Please design the outer wall of the oil tank at the front of a tracked drill rig. It closes both sides and the front; other plates close the rest.

Heights are from the floor, x from the rig's centre.

- Back plate at x = 446, 844 wide, fitting between the sides.
- Top plate: underside at 544, outline 852 wide, ending at x = 1,020 with 70 mm corner radii.
- Floor plate: underside at 175, fitting inside the wall.
- The deck, 844 wide and 8 thick, forms the rest of the bottom. Its underside is level at 399 as far as x = 585, then curves down on a 224 radius to 175 at x = 809. The wall covers its edges.
- A G3/8 level glass on the left side, at x = 880, height 470. It passes through the wall and screws into a socket, 28 across and 14 long, welded to the inner face.

It holds oil with up to 0.01 MPa of air above it, and stones strike it. 100 a year.

One strip bent round three sides leaves no seam at the front corners, where the tank gets knocked. I cut it by laser from 4 mm S235, dress the edges by hand and roll the two corners to 70 mm outside, to match the top plate. Rolling needs no special tool.

The front is the largest flat: 369 mm high and about 710 mm wide. With 0.01 MPa of air and 0.003 of oil, a plate held at its edges sees 0.5 x 0.013 x 369² / 4² = 55 MPa, so 4 mm is enough without ribs.

The sides are 145 mm high over the level deck. Past it, their lower edge follows the underside of the arch down to 175, so the wall laps the deck's whole edge and can be welded along it. The inner faces are 844 apart, which locates back, floor and deck. The only hole is 17.5 mm, for the level glass.

The part in FreeCAD (millimetres):

```python
"""Tank wall."""

import math

import FreeCAD as App
import Part
from FreeCAD import Vector

G38 = 16.66
G1 = 33.25
CLEARANCE = {5: 5.5, 6: 6.6, 8: 9, 10: 11, 12: 13.5, 16: 17.5, 20: 22, G38: 17.5, G1: 34.5}
EDGE_BREAK = 0.3  # on cut edges that a hand meets
BODY_HALF = 426
WALL = 4
DECK_Z = 407
DECK_T = 8
DECK_UNDER = DECK_Z - DECK_T
TANK_X, TANK_LOW, TANK_TOP, TANK_R, TANK_TOP_T, FRONT_ARCH_X = (446, 1020), 175, 550, 70, 6, 585
FRONT_ARCH_R = DECK_UNDER - TANK_LOW
GLASS_AT = (880, 470)


def outline(*corners):
    """A flat face through square (x, y) corners; a third number rounds that corner."""
    points = [Vector(c[0], c[1], 0) for c in corners]
    path = []
    for k, (corner, point) in enumerate(zip(corners, points)):
        if len(corner) > 2:
            radius = corner[2]
            back = (points[k - 1] - point).normalize()
            ahead = (points[(k + 1) % len(points)] - point).normalize()
            middle = point + (back + ahead) * (radius * (1 - math.sqrt(0.5)))
            path.append((point + back * radius, middle, point + ahead * radius))
        else:
            path.append((point,))
    edges = []
    for k, stop in enumerate(path):
        edges.append(Part.LineSegment(path[k - 1][-1], stop[0]).toShape())
        if len(stop) > 1:
            edges.append(Part.Arc(*stop).toShape())
    return Part.Face(Part.Wire(edges))


def cut_edges(part, thickness):
    """Where the two faces of a sheet or plate meet its cut rim and windows; these edges are dressed by hand on the flat blank."""
    skins = [face for face in part.Faces if 2 * face.Area > thickness * sum(edge.Length for edge in face.Edges)]
    edges = [edge for face in skins for wire in face.Wires if wire.Length > 20 * thickness for edge in wire.Edges]
    return [edge for edge in edges if sum(edge.isSame(other) for other in edges) == 1]


def tank_plan(rear, inset):
    front, half, r = TANK_X[1] - inset, BODY_HALF - inset, TANK_R - inset
    return outline((rear, -half), (front, -half, r), (front, half, r), (rear, half))


def front_opening():
    """What the front arch takes out of the tank's sides, in x and z."""
    face = outline((0, TANK_LOW - 1), (FRONT_ARCH_X + FRONT_ARCH_R, TANK_LOW - 1), (FRONT_ARCH_X + FRONT_ARCH_R, DECK_UNDER, FRONT_ARCH_R), (0, DECK_UNDER))
    return face.rotated(Vector(0, 0, 0), Vector(1, 0, 0), 90)


wall = tank_plan(TANK_X[0], 0).translated(Vector(0, 0, TANK_LOW)).extrude(Vector(0, 0, TANK_TOP - TANK_TOP_T - TANK_LOW))
wall = wall.cut(tank_plan(TANK_X[0], WALL).extrude(Vector(0, 0, TANK_TOP)))
wall = wall.cut(front_opening().translated(Vector(0, BODY_HALF, 0)).extrude(Vector(0, -2 * BODY_HALF, 0)))
wall = wall.makeChamfer(EDGE_BREAK, cut_edges(wall, WALL))
wall = wall.cut(Part.makeCylinder(CLEARANCE[G38] / 2, WALL + 6, Vector(GLASS_AT[0], BODY_HALF + 3, GLASS_AT[1]), Vector(0, -1, 0)))

result = wall
Part.show(result)
```
